Where a belt conveyor sticks out of a robot cell, this clear guard keeps hands from the driven roller on one side. Take x from the cell's middle and heights from the floor. Two M8 spacers hold it at x = 1,130 and 1,280, 753 high; M6 threads in joining blocks meet it at (1,600, 867) and (1,640, 630). The cell's end pane lies at x = 1,094, a hood's underside at 877 above, and the hood's folded end at 1,650. The gearmotor and its torque arm pass through the guard's plane between x = 1,346 and 1,530, up to 834 high, and hang down below it. The guard should reach down to about 600. It must survive a kick and daily rinsing; 40 a year.

The guard must be seen through and must not shatter, so it is 6 mm polycarbonate, routed flat from sheet.

It runs from x = 1,104 to 1,648 and from 590 to 875 high. That leaves 2 mm to the hood and its folded end, and 10 mm to the end pane.

The gearmotor is in the way, so a notch open at the bottom, from 1,335 to 1,545 and up to 845, clears it by 11 mm or more. Because it is open, the guard lifts off upwards with the drive in place, once the hood is off. Only 30 mm of sheet is left above the notch, which is why the far end is screwed to the hood as well.

Holes of 10 mm for M8 and 9 mm for M6 let the plastic grow. The two M6 holes leave only 3.5 mm to the edge; their wide washers spread the load, but this is the weakest spot. Corners are rounded to 8 and 12 mm.

CAD program (FreeCAD, mm):

```python
"""Side guard, drawn lying flat: x from the cell's middle, y is the height above the floor, z points outwards from the spacers."""

import math

import FreeCAD as App
import Part
from FreeCAD import Vector

BEARER_TOP = 712
PANE_HOLE = 9  # wide on an M6, so that the pane can grow
PANE_T = 6
GUARD_START, GUARD_BEND_R = 1104, 12
HOOD_GUARD_Z = 877
HOOD_GUARD_END = 1650
HOOD_GUARD_BOTTOM = 590
SIDE_GUARD_XS = (1130, 1280)
SIDE_GUARD_NOTCH, GUARD_BLOCK, GUARD_BLOCK_X, GUARD_BLOCK_Z = (1335, 1545, 845), (20, 40), 1610, 620
RETURN_Z = 16
TORQUE_ARM_DROP = 25
PRODUCT = {"roller": 100}
CLEAR = {3: 3.4, 4: 4.5, 5: 5.5, 6: 6.6, 8: 9, 10: 11, 12: 13.5}


def outline(*corners):
    """A closed face through corners (u, v, radius); the third number rounds that corner."""
    points = [Vector(u, v, 0) for u, v, _ in corners]
    arcs = []
    for i, (u, v, radius) in enumerate(corners):
        p = points[i]
        back = (points[i - 1] - p).normalize()
        ahead = (points[(i + 1) % len(points)] - p).normalize()
        half = back.getAngle(ahead) / 2
        reach = radius / math.tan(half)
        middle = p + (back + ahead).normalize() * (radius / math.sin(half) - radius)
        arcs.append((p + back * reach, middle, p + ahead * reach))
    edges = []
    for i, arc in enumerate(arcs):
        edges.append(Part.Arc(*arc).toShape())
        edges.append(Part.LineSegment(arc[2], arcs[(i + 1) % len(arcs)][0]).toShape())
    return Part.Face(Part.Wire(edges))


def flat_plate(face, thickness, holes=()):
    """holes: (u, v, diameter)."""
    plate = face.extrude(Vector(0, 0, thickness))
    for u, v, d in holes:
        plate = plate.cut(Part.makeCylinder(d / 2, thickness + 2, Vector(u, v, -1)))
    return plate


def axis_z(c):
    return RETURN_Z + c["roller"] / 2


def stud_z(c):
    return axis_z(c) - TORQUE_ARM_DROP


(start, end, high), top, bottom, far = SIDE_GUARD_NOTCH, HOOD_GUARD_Z - 2, HOOD_GUARD_BOTTOM, HOOD_GUARD_END - 2
corners = [(GUARD_START, bottom, 8), (start, bottom, 8), (start, high, 8), (end, high, 8), (end, bottom, 8), (far, bottom, 8), (far, top, GUARD_BEND_R), (GUARD_START, top, 8)]
# Screws into the blocks that join the side guard to the belt hood
blocks = [
    (GUARD_BLOCK_X - GUARD_BLOCK[1] / 4, HOOD_GUARD_Z - GUARD_BLOCK[0] / 2),
    (HOOD_GUARD_END - GUARD_BLOCK[0] / 2, GUARD_BLOCK_Z + GUARD_BLOCK[1] / 4),
]

result = flat_plate(outline(*corners), PANE_T, [*[(x, BEARER_TOP + stud_z(PRODUCT), CLEAR[8] + 1) for x in SIDE_GUARD_XS], *[(x, z, PANE_HOLE) for x, z in blocks]])
Part.show(result)
```
